- Closes a floor robot's belly under its left wheel arm's pivot, and carries the arm.
- Datum: robot's centre on the floor; x right, y rearward, z up, mm. Right and left are as seen from the front.
- Opening, 0.15 outside these corners, first and last rounded to 6: (−67, −69), (−113, −69), (−118, −63), (−150, −63), (−150, −39.5), (−130, −39.5), (−130, −34.2), (−92.3, −34.2), (−92.3, −23.5), (−67, −23.5). From (−130, −34.2) to (−92.3, −23.5) it runs on into the wheel's opening, where the tyre comes forward to y −33.5 when the arm hangs. The body ends at radius 144.
- Belly to continue: z 10 out to radius 128, then rising 0.4 per mm; a conical dish about (−90, −89), radius 32 at z 10 and 27 at z 14.
- Arm's axis: along x at y −47, z 31. Journals: 27.9 diameter at x −89 to −92, 7.8 diameter at x −130 to −132. The chassis holds their upper halves.
- Chassis bosses, faces at z 18.5, holes 1.7: (−80.5, −62.8), (−74.5, −29.8), (−127.5, −57.8).
- Load: 20 N down when the robot is lifted with a jolt.
- 50,000 yearly.

The piece is a patch of belly and half of two bearings, so I mould both in one, in ABS. The skin is 2 mm thick and follows the slope and the dish. It leaves 0.3 mm to the opening, but 0.6 mm along the inboard edge, where the gate's stub needs room.

Two saddles rise from the skin. The one under the large journal is about 2.8 mm wide with a 14.2 mm radius; the one under the small journal is about 2 mm wide with a 4.15 mm radius. They stop 6 and 2.5 mm below the axis. They only have to carry the arm's weight, since the chassis's arches take the sideways forces, and an open saddle draws straight from the mould. 20 N is little for either.

Three posts of 7.2 mm diameter meet the chassis's bosses. Thread-forming 2.2 mm screws go in from below, their heads sunk to z 17 with 1.5 mm of plastic under them, so nothing stands out to catch on a sill.

The part in CadQuery (millimetres):

```python
"""Left wheel cover."""

import math
import cadquery as cq

WALL = 2.0
THIN = 1.5
DRAFT = 1.0
DEEP_DRAFT = 0.6
CLEAR, HEAD_ROOM = 2.5, 4.8  # for 2.2 thread-forming screws
GATE_RELIEF = 0.6  # width of the seam at the gate, room for its vestige
FLANK_R = 144
BELLY_Z, FLAT_R, SLOPE = 10, 128, 0.4
PIVOT_Y = -47
PIVOT_Z = 31
CASE_X = 114.5
SLEEVE_R, SLEEVE_L, TRUNNION_R, TRUNNION_END = 14.2, 25.5, 4, 17.5
HOOD_IN = 92.3
HOOD_OUT = 130
OPENING_FRONT = -34.2
COVER_Z, COVER_SCREWS = 18.5, [(80.5, -62.8), (74.5, -29.8), (127.5, -57.8)]
COVER_OUTLINE = [(67, -69), (113, -69), (118, -63), (150, -63), (150, -39.5), (HOOD_OUT, -39.5), (HOOD_OUT, OPENING_FRONT), (HOOD_IN, OPENING_FRONT), (HOOD_IN, -23.5), (67, -23.5)]
COVER_CORNER_R = 6  # of the two inboard corners
COVER_GATE_X = COVER_OUTLINE[0][0] + GATE_RELIEF - 0.15  # its inboard edge leaves a wider seam, for its gate
BRUSH_X = 90
BRUSH_Y = -89
DISH_R, DISH_Z = 32, 14


def belly(t):
    rim_z = BELLY_Z + SLOPE * (170 - FLAT_R)
    return (
        cq.Workplane("XZ")
        .polyline([(0, BELLY_Z + t), (FLAT_R, BELLY_Z + t), (170, rim_z + t), (170, 90), (0, 90)])
        .close()
        .revolve(360, (0, 0, 0), (0, 1, 0))
        .edges("%CIRCLE")
        .edges("<Z")
        .fillet(8 - t)
    )


def underside(t):
    # dishes round the side brushes
    dish = (
        cq.Workplane("XZ", origin=(BRUSH_X, BRUSH_Y, 0))
        .polyline([(0, 5), (DISH_R + 6.25 + t, 5), (DISH_R - 5 + t / 3, DISH_Z + t), (0, DISH_Z + t)])
        .close()
        .revolve(360, (0, 0, 0), (0, 1, 0))
    )
    return belly(t).cut(dish)


def make_right_wheel_cover():
    plan = (
        cq.Workplane("XY")
        .polyline(COVER_OUTLINE)
        .close()
        .offset2D(-0.15, "intersection")
        .extrude(COVER_Z + 1)
        .edges("|Z and <X")
        .fillet(COVER_CORNER_R - 0.15)
        .intersect(cq.Workplane("XY").circle(FLANK_R - 0.1).extrude(COVER_Z + 1))
        .intersect(cq.Workplane("XY").box(100, 160, COVER_Z + 1, centered=False).translate((COVER_GATE_X, -160, 0)))
    )
    cover = plan.intersect(underside(0)).cut(underside(WALL))
    inside = underside(1)

    boss_h = COVER_Z - BELLY_Z
    bosses = (
        cq.Workplane("XY", origin=(0, 0, BELLY_Z))
        .pushPoints(COVER_SCREWS)
        .circle(3.6 + boss_h * math.tan(math.radians(DRAFT / 2)))
        .extrude(boss_h, taper=DRAFT / 2)
    )
    cover = cover.union(bosses.intersect(inside))

    # the lower halves of the arm's bearings
    for x0, x1, r, top in (
        (CASE_X - SLEEVE_L, HOOD_IN - 0.4, SLEEVE_R, PIVOT_Z - 6),
        (HOOD_OUT - 0.3, CASE_X + TRUNNION_END, TRUNNION_R + 0.15, PIVOT_Z - 2.5),
    ):
        bearing = cq.Workplane("YZ", origin=(x0 - 1, PIVOT_Y, PIVOT_Z)).circle(r).extrude(x1 - x0 + 2)
        saddle = (
            cq.Workplane("XY", origin=((x0 + x1) / 2, PIVOT_Y, BELLY_Z))
            .rect(x1 - x0, 2 * (r - 0.2))
            .extrude(top - BELLY_Z, taper=DEEP_DRAFT)
            .intersect(inside)
            .cut(bearing)
        )
        cover = cover.union(saddle)

    screws = cq.Workplane("XY", origin=(0, 0, 9)).pushPoints(COVER_SCREWS)
    heads = screws.circle(HEAD_ROOM / 2 + 0.1).extrude(COVER_Z - THIN - 9, taper=DRAFT)
    shanks = (
        cq.Workplane("XY", origin=(0, 0, 9))
        .pushPoints(COVER_SCREWS)
        .circle(CLEAR / 2)
        .extrude(COVER_Z + 1 - 9)
    )
    return cover.cut(heads).cut(shanks)


result = make_right_wheel_cover().mirror("YZ")
```
